A 9.5 kg vacuum pump is carried by one hand, and its handle may not stand above the frame when it is put down. It folds into the frame's top. Sizes in mm from the pivot axis, which lies across the pump:
- Pivot: two open slots, 6.6 wide, from 19.7 to 44.3 either side of the middle, closed from behind by a flat plate. The plate's face is 3.2 behind the axis and its top edge 10.9 above.
- Recess: 89 wide at the front and 91 at the back, floor 7.5 above the axis, front end 47 ahead of it, front corners of radius 12. Notches, 33 to 45.5 from the middle, lead from it to the slots. The frame's top is about 15 above the axis.
- Folded, it rests on the floor; raised, it stops against the plate.
- Raised, it gives three fingers a space of 60 x 25.
- Load 95 N upward.
- Indoor use, 5,000 a year.

One rod can be pivot, legs and grip at once, so the handle is bent from 6 mm S355 rod and zinc plated. All six bends share an 8 mm radius and so one tool.

The legs are 82 mm apart between centres, 88 over all, and fit the recess with at least 0.5 mm on each side. The grip has 66 mm of straight bar. With the load at mid-span, 95 × 82 / 4 over 21.2 mm³ gives 92 MPa, about a quarter of the yield stress.

Each leg first rises at 40 degrees from the pivot, then runs level, so that the grip lies on the recess floor with its top below the frame's. After a swing of 51 degrees the cranked part stands upright against the plate. That is the stop, with no added piece. The grip's underside is then about 30 mm above the floor.

The part in build123d (millimetres):

```python
"""Handle, drawn folded: X across, Y up from the pump's shaft axis, Z forward from the frame's front face.

The brief's pivot axis lies at Y 56.5, Z -113.8.
"""

import math
from build123d import *

def slope(angle):
    return math.tan(math.radians(angle))


RECESS_Y = 64
ROD_D = 6
ROD_BEND = 8
HANDLE_X = 41
HANDLE_Z = -70.5
HANDLE_Y = RECESS_Y + ROD_D / 2
STUB_X, PIVOT_Y, PIVOT_Z, CRANK_ANGLE = 23, 56.5, -113.8, 40


def handle_corners():
    """The corners of the handle's centre line, from stub to stub."""
    knee = PIVOT_Z + (HANDLE_Y - PIVOT_Y) / slope(CRANK_ANGLE)
    half = [(STUB_X, PIVOT_Y, PIVOT_Z), (HANDLE_X, PIVOT_Y, PIVOT_Z), (HANDLE_X, HANDLE_Y, knee), (HANDLE_X, HANDLE_Y, HANDLE_Z)]
    return half + [(-x, y, z) for x, y, z in reversed(half)]


with BuildPart() as handle:
    with BuildLine() as path:
        FilletPolyline(*handle_corners(), radius=ROD_BEND)
    with BuildSketch(Plane(handle_corners()[0], z_dir=(1, 0, 0))):
        Circle(ROD_D / 2)
    sweep(path=path.line)

result = handle.part
```
